- Turning face of a robot wrist joint: it joins the joint's output hub to the next link.
- Datum: the seam z = 0, positive into the joint. The fixed housing begins at z = 0.5.
- Link: pilot Ø74, floor at z = -5.5, O-ring 54 × 1 in the floor. Eight M3 threads on Ø65, first at 0°; two Ø4 dowels at ±78°, standing 5 proud. These screws go in from the joint's side.
- Lip seal for a Ø40 shaft, z 1.2 to 5.2.
- Roller bearing: bore 35, z 5.5 to 15.5, inner ring to be clamped.
- Hub: face at z = 8.3, six M3 screws on Ø27, first at 15°, reaching to z = 1.3; two Ø4 dowels at 45° and 225°, reaching to z = 3.3.
- A rubber bush for a Ø14 hole guards the wires in the middle.
- 28 N m peak, both ways; IP54; 3,000 a year.

Torque enters on a 27 mm circle and leaves on a 65 mm one. If the dowels took all 28 N m, each inner one would carry 28 / 0.027 = 1.04 kN. On 4.7 mm of a Ø4 pin that presses at about 55 MPa, which 7075-T6 bears well. The piece is turned, then drilled and milled, and hard anodised so that the seal's lip runs on a hard face.

The disc fills the link's pilot and ends at the seam. The M3 heads are sunk 3 mm, level with its face, so they clear the housing half a millimetre away.

A Ø40 land carries the seal, and its end is the shoulder for the bearing. The Ø35 spigot stops at z = 8, which leaves 0.3 to the hub: the screws then clamp the bearing ring, not flange against hub. The hub's threads are blind. The bore has a recess at each end for the bush's lips.

CAD program (build123d, mm):

```python
"""Small output flange."""

import functools
import math
from collections import namedtuple
from dataclasses import dataclass
from build123d import *

LEAD, EDGE = 0.5, 0.3  # lead-in chamfers
SLIP = 0.03  # clearance of pilots and bonded hubs
NIP = 0.3  # stays open where screws clamp a bearing ring, whose width may be 0.12 under
PITCH = {2.5: 0.45, 3: 0.5, 4: 0.7, 5: 0.8, 6: 1.0}
CLEAR = {2.5: 2.7, 3: 3.4, 4: 4.5, 5: 5.5, 6: 6.6}
COUNTERBORE = {2.5: 5.0, 3: 6.0, 4: 7.5, 5: 9.0}
TAP_RUNOUT = 2  # drilled beyond a blind thread
DRILL_POINT = 140
LOCATOR_FREE = 4.02
LOCATOR_L = 10
PILOT_DEPTH = 5.5
FLANGE_RIM, FLANGE_BORE, FLANGE_TOP = 2.5, 14, 8  # output flange
HUB_LIP = 3
HUB_THREAD = 9
BUSH_ROOM, BUSH_Z, BUSH_TOP = 17, -1.8, 4  # recesses for a cable bush's lips
ROLLER_Z, ROLLER_W = 5.5, 10  # crossed roller bearing
CUP_Z = ROLLER_Z + ROLLER_W + HUB_LIP + 1
CUP_PILOT = 3
COVER_T = 5
TUBE_D = 11
TUBE_END = 10
TUBE_SEAL_W = 3
WAVE_H = 1.4
ENCODER_ROOM = 7
ENCODER_GAP = 0.4
READ_HEAD = (5, 5, 1)
BOARD_T = 1.6
BOARD_DEPTH = 9.5
PLATE_LEG = 3
Link = namedtuple("Link", "count turn dowel")  # screws into the next link: how many, and the direction of the first; and that of the two dowels, to each side
Hub = namedtuple("Hub", "thread count pcd turn")  # screws from the hub into the output flange
Arm = namedtuple("Arm", "screws pin")  # of an arm tube: the direction of its two opposite rows of screws, and that of the cross pin
Gear = namedtuple("Gear", "size ratio pitch_d depth rated peak")
Spline = namedtuple("Spline", "d width pcd count screw")
Boss = namedtuple("Boss", "d bore thick pcd count thread screw dowels")  # of the flexspline
Cam = namedtuple("Cam", "bore groove")  # of the wave generator and its circlip
Bearing = namedtuple("Bearing", "bore d width")
Motor = namedtuple("Motor", "d stack winding rim gap_d bore lead rated peak")
FRONT_BEARING, REAR_BEARING, TUBE_BEARING = Bearing(17, 26, 5), Bearing(20, 27, 4), Bearing(TUBE_END, 15, 4)  # 6803, 6704, 6700


@dataclass(eq=False)
class Size:
    """One size of joint module, with the diameters and heights that follow from its units."""
    name: str
    dia: float
    length: float  # seam to the cap's seat
    branch_z: float
    branch_x: float  # barrel axis to the branch's face
    cap_turn: float
    mark_turn: float
    wall: float  # of the housing, where it is cored
    metal: str  # of the output hub
    link: Link
    hub: Hub
    arm: Arm
    seal_d: float
    gear: Gear
    spline: Spline
    boss: Boss
    cam: Cam
    motor: Motor
    carrier_land: float  # the length over which the motor carrier lies in the housing, on heat paste
    carrier_screw: float
    post: float  # standoffs under the board

    def __post_init__(self):
        self.bore, self.lid_seat, self.lid_d, self.cap_pcd = self.dia - 14, self.dia - 11.5, self.dia - 19, self.dia - 7
        self.retainer_d, self.retainer_pcd = self.dia - 4, self.dia - 12
        self.roller_d, self.roller_bore, self.land_d = self.dia - 20, self.dia - 45, self.dia - 40
        self.pilot_d, self.link_pcd, self.link_bore, self.link_ring = self.dia - 6, self.dia - 15, self.dia - 22, self.dia - 26
        self.retainer_ring, self.dowel_pcd = self.roller_d + 1, self.roller_bore - 8
        self.cover_d, self.carrier_pcd = self.bore - 1, self.bore - 8
        self.hub_top = CUP_Z + (CUP_PILOT if self.boss.bore > TUBE_D else 0)
        self.spline_z = CUP_Z + self.gear.depth
        self.cover_z = self.spline_z + self.spline.width
        self.cam_top = self.cover_z - 0.3
        self.carrier_z = self.cover_z + COVER_T
        self.land_top = self.carrier_z + self.carrier_land
        self.front_z = self.cover_z + 1.5
        self.front_top = self.front_z + FRONT_BEARING.width
        self.stack_z = self.carrier_z + 1 + self.motor.winding
        self.stack_top = self.stack_z + self.motor.stack
        self.winding_d = self.motor.d - 2 * self.motor.rim
        self.board_z = self.length - BOARD_DEPTH
        self.brake_z = self.board_z - self.post
        self.rear_z = self.brake_z - WAVE_H - REAR_BEARING.width
        self.carrier_seat = self.cover_z + 0.5 + self.carrier_screw
        self.motor_ring_z = self.board_z - ENCODER_ROOM + 0.5
        self.tail_z = self.motor_ring_z + 2
        self.tube_bearing_z = self.tail_z - TUBE_BEARING.width
        self.tube_seal_z = self.tube_bearing_z - TUBE_SEAL_W - NIP
        self.track_z = self.board_z - READ_HEAD[2] - ENCODER_GAP
        self.output_ring_z = self.track_z - 2.5
        self.plate_z = self.board_z + BOARD_T + PLATE_LEG


SMALL = Size("Small", dia=80, length=98, branch_z=54, branch_x=48, cap_turn=45, mark_turn=180,
             wall=3.5, metal="aluminium 7075-T6", seal_d=47,
             link=Link(count=8, turn=0, dowel=78), hub=Hub(thread=3, count=6, pcd=27, turn=15), arm=Arm(screws=112.5, pin=202.5),
             gear=Gear(size=14, ratio=100, pitch_d=35.6, depth=18.5, rated=7.8, peak=28), spline=Spline(d=50, width=6, pcd=44, count=6, screw=14),
             boss=Boss(d=23, bore=11, thick=3, pcd=17, count=6, thread=3, screw=12, dowels=3), cam=Cam(bore=15, groove=14.3),
             motor=Motor(d=50, stack=8, winding=4, rim=1.6, gap_d=35, bore=26, lead=1.1, rated=0.25, peak=0.4), carrier_land=9, carrier_screw=12, post=16)
LOCATOR_ROOM = LOCATOR_L / 2 + 0.5
LINK_SEAT = FLANGE_RIM - PILOT_DEPTH


def circle(pcd, count, z=0, turn=0):
    """Places on a bolt circle."""
    return [Rot(0, 0, turn + 360 * k / count) * Pos(pcd / 2, 0, z) for k in range(count)]


def half_section(*corners):
    """The half section of a round piece, from corners (diameter, z) or (diameter, z, chamfer)."""
    spots = [Vector(c[0] / 2, c[1]) for c in corners]
    points = []
    for k, (corner, spot) in enumerate(zip(corners, spots)):
        beside = (spots[k - 1], spots[(k + 1) % len(spots)])
        points += [spot + (other - spot).normalized() * corner[2] for other in beside] if len(corner) > 2 else [spot]
    with BuildSketch(Plane.XZ) as section:
        with BuildLine():
            Polyline(*points, close=True)
        make_face()
    return section.sketch


@functools.cache
def blind_hole(d, depth, drill, runout=TAP_RUNOUT):
    """The room of a tapped or reamed hole below z = 0, with the drill's run-out and point."""
    floor = -depth - runout
    with BuildPart() as hole:
        revolve(half_section((0, 0), (d, 0), (d, -depth), (drill, -depth), (drill, floor),
                             (0, floor - drill / 2 / math.tan(math.radians(DRILL_POINT / 2)))), Axis.Z)
    return hole.part


def tapped(d, depth, runout=TAP_RUNOUT):
    return blind_hole(d, depth, d - PITCH[d], runout)


def reamed(d, depth):
    return blind_hole(d, depth, round(d - 0.2, 1), 1)


def link_screws(s, z=0):
    return circle(s.link_pcd, s.link.count, z, s.link.turn)


def link_dowels(s, z=-PILOT_DEPTH):
    """They carry the torque both ways. As they aren't opposite, the link fits in one position only."""
    return [Rot(0, 0, side * s.link.dowel) * Pos(s.link_pcd / 2, 0, z) for side in (1, -1)]


def hub_screws(s, z=0):
    return circle(s.hub.pcd, s.hub.count, z, s.hub.turn)


def hub_dowels(s, z=0):
    return circle(s.dowel_pcd, 2, z, s.hub.turn + 180 / s.hub.count)


def flange_section(s):
    pilot, land, spigot = s.pilot_d - SLIP, s.land_d - SLIP, s.roller_bore - SLIP
    return half_section((BUSH_ROOM, -PILOT_DEPTH), (pilot, -PILOT_DEPTH, EDGE), (pilot, 0, EDGE), (land, 0),
                        (land, ROLLER_Z, LEAD), (spigot, ROLLER_Z), (spigot, FLANGE_TOP, LEAD),
                        (BUSH_ROOM, FLANGE_TOP, EDGE), (BUSH_ROOM, BUSH_TOP), (FLANGE_BORE, BUSH_TOP, EDGE), (FLANGE_BORE, BUSH_Z, EDGE), (BUSH_ROOM, BUSH_Z))


s = SMALL

with BuildPart() as part:
    revolve(flange_section(s), Axis.Z)
    with Locations(link_screws(s)):
        CounterBoreHole(CLEAR[3] / 2, COUNTERBORE[3] / 2, -LINK_SEAT)
    with Locations(link_dowels(s)):
        Hole(LOCATOR_FREE / 2)
    with Locations(hub_screws(s, FLANGE_TOP)):
        add(tapped(s.hub.thread, HUB_THREAD), mode=Mode.SUBTRACT)
    with Locations(hub_dowels(s, FLANGE_TOP)):
        add(reamed(LOCATOR_FREE, LOCATOR_ROOM), mode=Mode.SUBTRACT)

result = part.part
```
